This closes the rear of an aluminium pressure tube that holds optics, at 15 bar in sea water. It carries the fittings at that end.

1. Tube: 96 mm seal bore, 26 mm deep, opening to 99 mm at the end face; M106 thread outside.
2. A screwed ring holds the closure by a lip 5 mm thick with a 92.5 mm hole. Nothing may stand proud of the lip except the fittings.
3. Fittings on the outside: a cable connector and a vent plug, both 7/16-20 with 22 mm stems and face seals (19 and 17 mm hexagons), and a zinc anode 18 mm across on an M5 stud 8 mm long.
4. Inside: a spring contact with an M3 screw. It must touch a bare band, 94.4 mm across, 34 mm in from the tube's end. Its crest stands about 6.8 mm outward of its screw.
5. It must come out again after months under pressure, without prising.

One per instrument, 40 a year.

Pressure pushes the closure inward, so it is a plug with a flange that rests on the tube's end. It is turned from 6061-T6, the tube's own alloy, and hard anodised, with the seats and threads of anode and contact left bare.

The plug is 95.8 mm across and 24 mm long. Two grooves, 4.8 mm wide, hold 3.53 mm O-rings with 2.8 mm of radial room, a squeeze of about 20%. The flange is 103 by 10 mm. A 92 mm boss rises 5 mm through the ring's lip and ends flush with it.

A 72 mm recess behind leaves an 18 mm web. As a plate resting at 50 mm radius it bears 1.24 × 1.5 × (50/18)² = 14 MPa. Its thickness lets the M5 hole and a central M6 end blind, so neither can leak. The M6 takes a puller. The contact's M3 thread lies 41 mm from the axis, in the plug's rim.

CAD program (OpenSCAD, mm):

```openscad
// Rear cap.

$fn = 192;
eps = 0.01;

CAP_SEAL = [3.53, 4.8, 2.8, [5, 13.5]];  // cord, groove width, groove depth, groove positions
PLUG_L = 24;
ANODISED_PLAY = 0.2;  // hard anodising takes 0.08 of the meter's play
PORT = 11.11;
RING_LIP = 5;
METER_SEAL = 96;
METER_FLANGE = 103;
METER_BOSS = 92;
REAR_FLANGE = 10;
METER_PORT = [0, 20];
METER_VENT = [-24, -10];
ANODE_AT = [22, -14];
FINGER_R = 41;
REAR_RECESS = 72;
COARSE = [[2, 0.4], [3, 0.5], [4, 0.7], [5, 0.8], [6, 1.0], [8, 1.25], [10, 1.5]];

REAR_FACE = REAR_FLANGE + RING_LIP;
REAR_WEB = 18;

function spot(c) = [c[0] / 2, c[1]];

// The points of corner k: one, or two where it has a chamfer.
function corner_points(corners, k) =
    let (n = len(corners), c = corners[k], here = spot(c))
    len(c) > 2
        ? [for (j = [k + n - 1, k + 1])
            let (way = spot(corners[j % n]) - here)
            here + c[2] * way / norm(way)]
        : [here];

// The section of a turned piece from corners [diameter, z] or [diameter, z, chamfer].
module half_section(corners) {
    polygon([for (k = [0 : len(corners) - 1]) each corner_points(corners, k)]);
}

// Corners of a plug below z = 0, from its tip to the flange, with its O-ring grooves.
function sealed_plug(bore, length, seal, play) =
    let (d = bore - play, root = bore - 2 * seal[2])
    [
        [d, -length, seal[2] / 2],
        for (i = [len(seal[3]) - 1 : -1 : 0])
            let (z = seal[3][i])
            each [[d, -z - seal[1]], [root, -z - seal[1]], [root, -z], [d, -z]],
        [d, 0]
    ];

// A tapped hole down from z = 0; it is drilled three pitches deeper than its thread.
module tapped(m, length) {
    step = lookup(m, COARSE);
    depth = length + 3 * step;
    translate([0, 0, -depth])
        cylinder(d = m - step, h = depth + eps);
    translate([0, 0, -length])
        cylinder(d = m, h = length + eps);
}

// A port through the web.
module port() {
    translate([0, 0, -REAR_WEB - 1])
        cylinder(d = PORT, h = REAR_WEB + 2);
}

difference() {
    rotate_extrude()
        half_section([
            [0, REAR_FACE - REAR_WEB],
            [REAR_RECESS, REAR_FACE - REAR_WEB],
            [REAR_RECESS, -PLUG_L, 0.5],
            each sealed_plug(METER_SEAL, PLUG_L, CAP_SEAL, ANODISED_PLAY),
            [METER_FLANGE, 0, 0.5],
            [METER_FLANGE, REAR_FLANGE, 0.5],
            [METER_BOSS, REAR_FLANGE],
            [METER_BOSS, REAR_FACE, 0.8],
            [0, REAR_FACE]
        ]);

    translate([0, 0, REAR_FACE]) {
        translate(METER_PORT) port();
        translate(METER_VENT) port();
        translate(ANODE_AT) tapped(5, 10);
        tapped(6, 10);
    }
    translate([0, -FINGER_R, -PLUG_L])
        mirror([0, 0, 1])
            tapped(3, 7);
}
```
